A child switches a toy on and off with this piece, pressing it with a fingertip through a round hole of 6.5 mm in a panel 1.6 thick. Measured back from the panel's front face, the plunger of a small switch waits at 3.5 on the hole's axis, 2.0 across, and moves 0.25 at 1.6 N; the switch's body, 5.1 square, begins at 4.0. It is dropped in from behind before the switch is mounted, must not fall out forward or hold the switch down, and 100,000 are used a year.

The switch springs back by itself, so the button needs no spring of its own, only a shape that can't escape. I mould it in ABS as a 6.2 mm cap, 0.15 clear all round, with a flange of 7.8 behind the panel that is wider than the hole.

A stem 1.8 across at its tip ends 3.2 behind the face. That leaves 0.3 before it meets the plunger, so tolerances can't keep the switch pressed. With its flange against the panel the cap stands 0.4 proud and travels 0.55 in all, ending 0.15 below the face, which a fingertip still follows. The switch then lifts it by only 0.25, to 0.1 proud; the last 0.3 is loose play, in which the cap may rest anywhere and rattle a little.

The cap is hollow round the stem, which leaves a skirt of 1.0 under a face of 1.6 and keeps the face's rim from sinking. The stem itself is 2.0 across at its root, thicker than the face, so a shallow dimple can show in the middle; a matt texture on the face makes it less visible. The edge gate goes on the flange, out of sight.

There is no separate stop: a hard push goes through the stem into the switch. I accept that for a single simple piece, and a push test has to confirm it.

The part in OpenSCAD (millimetres):

```openscad
// Power button.

$fn = 96;

CASE_WALL = 1.6;
BUTTON_D = 6.2;
BUTTON_GAP = 0.3;  // before it meets the switch
BOARD_Y = 5.0;
SWITCH_H = 1.5;

// z points out of the case from the front face.
module power_button() {
    tip = SWITCH_H + BUTTON_GAP - BOARD_Y;
    rotate_extrude()
        polygon([
            [0, 0.4],
            [BUTTON_D / 2 - 0.3, 0.4],
            [BUTTON_D / 2, 0.1],
            [BUTTON_D / 2, -CASE_WALL],
            [BUTTON_D / 2 + 0.8, -CASE_WALL],
            [BUTTON_D / 2 + 0.8, -CASE_WALL - 1],
            [2.2, -CASE_WALL - 1],
            [2.1, -1.2],
            [1.0, -1.2],
            [0.9, tip],
            [0, tip]
        ]);
}

power_button();
```
